This part joins one 1.4 mm winding end to a meter wire that may come from either face of a transformer, at up to 6 A continuous. Take the cover's turning axis as x = y = 0 and the wire-clamping surface as z = 0. Two M5 screws stand at x = 18.5, y = ±5.2, in steel nuts pressed in from below, with shanks 6.4 mm across and bodies 8.7; each is tightened to 2 N m. A spring-loaded dimple, 1.5 mm at its tip with 45 degree flanks, wipes on from the axis side and must be held at x = 9, y = 0, sunk 0.8. Plastic bounds the part at x = 5.8 and 25.3 and at y = ±12, and the coil lies 13.8 below. The yearly quantity is 12,000.

One piece has to be clamp, sliding contact and solder tag, so it is stamped from 2 mm brass C260 and silver plated for the contact. The flat is 19.1 x 23.4 mm and nearly fills its chamber, which lets the plastic take the 2 N m from the screws.

Two 6.4 mm holes take the nuts' shanks. The screws pull the nuts up against the plate, and steel threads stand repeated tightening better than threads cut in 2 mm of brass. A countersink 3.1 mm across over a 1.6 mm hole catches the dimple on its 45 degree flanks.

The solder tag comes out of one corner of the flat and bends down 12 mm, clear of the coil, with a 1.6 mm inside radius. It is 5.4 wide with a 2 mm hole for the wire. At that hole 6.8 mm² remains, under 1 A/mm² at 6 A.

CAD program (build123d, mm):

```python
"""Terminal. Its top face lies at z = 0; x is measured from the pivot."""

from build123d import *

TERMINAL_T, TERMINAL_IN, TERMINAL_OUT, TERMINAL_W, TERMINAL_R = 2, 6, 25.1, 23.4, 0.7
TAG_ROOT, TAG_W, TAG_SLOT, TAG_L, TAG_NECK, TAG_BEND_R, TAG_HOLE, TAG_HOLE_Z = 12, 5.4, 2, 12, 0.8, 1.6, 2, 8.8
TAG_Y = (TERMINAL_W - TAG_W) / 2
SHANK_D = 6.4
SCREW_X = 18.5
SCREW_Y = 5.2
TRACK_R = 9
DIMPLE_D = 1.5
DETENT = 0.8
DETENT_HOLE = 1.6
DETENT_D = DIMPLE_D + 2 * DETENT

with BuildPart() as terminal:
    with BuildSketch() as outline:
        with Locations((TERMINAL_IN, 0)):
            Rectangle(TERMINAL_OUT - TERMINAL_IN, TERMINAL_W, align=(Align.MIN, Align.CENTER))
        with Locations((TAG_ROOT, TERMINAL_W / 2)):
            Rectangle(TAG_ROOT, TAG_W + TAG_SLOT, align=Align.MAX, mode=Mode.SUBTRACT)
            Rectangle(TAG_NECK, TAG_W, align=Align.MAX)
        fillet(outline.vertices().filter_by(lambda v: abs(v.X - TAG_ROOT + TAG_NECK) > 0.01), TERMINAL_R)
    extrude(amount=-TERMINAL_T)
    with BuildSketch(Plane.XZ.offset(-TAG_Y)):  # solder tag
        with BuildLine():
            bend = JernArc((TAG_ROOT - TAG_NECK, -TERMINAL_T / 2), (-1, 0), TAG_BEND_R + TERMINAL_T / 2, 90)
            Line(bend @ 1, ((bend @ 1).X, -TAG_L))
        trace(line_width=TERMINAL_T)
    extrude(amount=TAG_W / 2, both=True)
    with Locations(Plane.YZ), Locations((TAG_Y, -TAG_HOLE_Z)):
        Hole(TAG_HOLE / 2, TAG_ROOT)
    with Locations((TRACK_R, 0, 0)):  # detent of the open cover
        CounterSinkHole(DETENT_HOLE / 2, DETENT_D / 2, TERMINAL_T, 90)
    with Locations((SCREW_X, -SCREW_Y, 0), (SCREW_X, SCREW_Y, 0)):
        Hole(SHANK_D / 2)

result = terminal.part
```
